- Open load bed of a tabletop dump truck: 1 kg of dry sand or 1.2 litres of granules, poured over its rear edge by 80° of tip.
- Datum: the tipping axis, bed lowered; mm.
- Bracket: a flat seat 50 x 47 rising rearward at 37°, 24.5 from the axis. Four M2.5 threads on a 22 circle, centred 18 up the slope from the axis, first at -22.5°.
- Rubber rest: level top 14 across, 169 ahead and 34.6 below.
- The deck lies 49.6 below; leave 15 over it at the front edge.
- Nothing may sweep more than 200 ahead of the axis.
- Tipped, the pouring edge must lie at least 43 behind the axis and no more than 33 below it.
- The servo is rated at 1.46 N m.
- Indoors, 20 a year, no moulds.

Sand must leave without a gate, so the rear wall is a slope. It stands at 35° to the floor; on the 37° seat the bed lies 2° nose down, and after 80° the slope points 43° downward, enough for dry sand.

A floor of 104 mm, walls 72 mm high and a width of 150 mm hold 1.48 litres. The front sweeps 188 mm ahead of the axis. Tipped, the lip lies 49 mm behind the axis and 9 mm below it. Sand and bed together ask 1.42 N m.

I print it in PLA with 3 mm walls, standing on the front wall. Slope and sides then lean 35° at most from upright and need no support; on its floor, the slope would. The two pads underneath, one for the bracket and a level one for the rest, have 45° flanks for the same reason.

The screw heads sit in 9 mm recesses, 2.6 mm deep, high on the slope, with 1.9 mm of plastic beneath.

The model, in build123d:

```python
"""Bed, drawn with its floor level; the origin lies under the middle of its front wall, not on the tipping axis.

x points to the truck's left, y to the rear, z up. BED sets it in its lowered place on the truck,
where y counts from the deck's front edge and z from the ground; the axis lies there at TIP_Y, TIP_Z.
"""

import math
from build123d import *

T = 1.9  # the stock sheet nearest to 2 mm
M25_CLEAR = 2.9
PCD, PCD_TURN = 22, -22.5  # bolt circle of the servo's horn and of the wheel and tipping brackets
WIDTH = 150
DECK_Z = 72
DECK_TOP = DECK_Z + T
SERVO_D = 44
HORN_H = 2.5
IDLER_LIP = 1.5
BED_H, BED_FLOOR, BED_WALL, SLOPE, BED_EDGE = 72, 104, 3, 35, 0.5
BED_TILT = 2  # lowered, its nose hangs a little
BED_HOLES_DOWN, BED_SINK_D, BED_SINK = 25, 9, 2.6  # from the lip, along the slope
PAD_T = 1.5  # seat of the tipping bracket
SLOPE_L = BED_H / math.sin(math.radians(SLOPE))
BED_L = BED_FLOOR + BED_H / math.tan(math.radians(SLOPE))
REST_AT = (0, 146)
REST_H = 15
REST_PAD = 22
TIP_Y = 315
TIP_Z = 123.5
YOKE_H = 24.5
YOKE_R = 15
YOKE_REAR = 35
YOKE_HOLES = 18
IDLER_FLOAT = 0.3  # the bearing slides on its stub to the bracket's width as bent
YOKE_IN = SERVO_D + 2 * HORN_H + IDLER_LIP + IDLER_FLOAT


def circle_of(count, turn, centre=(0, 0), d=PCD):
    angles = [math.radians(turn + k * 360 / count) for k in range(count)]
    return [(centre[0] + d / 2 * math.cos(a), centre[1] + d / 2 * math.sin(a)) for a in angles]


YOKE = Pos(0, TIP_Y, TIP_Z) * Rot(SLOPE + BED_TILT, 0, 0)
BED_SEAT = Pos(0, BED_FLOOR, 0) * Rot(SLOPE, 0, 0) * Pos(0, SLOPE_L - BED_HOLES_DOWN, -PAD_T)  # on the bed
BED = YOKE * Pos(0, YOKE_HOLES, YOKE_H) * BED_SEAT.inverse()
REST = Pos(*REST_AT, DECK_TOP)

mitre = BED_WALL * math.tan(math.radians(SLOPE / 2))
lip = BED_WALL / math.sin(math.radians(SLOPE))
with BuildPart() as bed:
    with BuildSketch(Plane.YZ):
        Polygon((0, 0), (BED_FLOOR, 0), (BED_L, BED_H), (0, BED_H), align=None)
    extrude(amount=WIDTH / 2, both=True)
    chamfer(bed.faces().sort_by(Axis.Y)[0].edges(), BED_EDGE)
    with BuildSketch(Plane.YZ):
        Polygon((BED_WALL, BED_WALL), (BED_FLOOR - mitre, BED_WALL), (BED_L - lip, BED_H), (BED_WALL, BED_H), align=None)
    extrude(amount=WIDTH / 2 - BED_WALL, both=True, mode=Mode.SUBTRACT)
    with Locations((0, BED_L - 2 * BED_EDGE, BED_H)):  # a land on the pouring lip
        Box(WIDTH, lip, lip, align=(Align.CENTER, Align.MIN, Align.CENTER), mode=Mode.SUBTRACT)
    with BuildSketch(Plane(BED_SEAT)):  # pad on top of the bracket's web
        with Locations((0, (YOKE_REAR - YOKE_R) / 2 - YOKE_HOLES)):
            Rectangle(YOKE_IN, YOKE_REAR + YOKE_R)
    extrude(amount=PAD_T, taper=-45)
    with BuildSketch(Plane(BED.inverse() * REST).offset(REST_H)):  # pad that lies level on the rest
        Rectangle(REST_PAD, REST_PAD)
    extrude(amount=BED_WALL + 1, taper=-45)
    with Locations(BED_SEAT * Pos(0, 0, PAD_T + BED_WALL)):
        with Locations(*circle_of(4, PCD_TURN)):
            CounterBoreHole(M25_CLEAR / 2, BED_SINK_D / 2, BED_SINK, PAD_T + BED_WALL)

result = bed.part
```
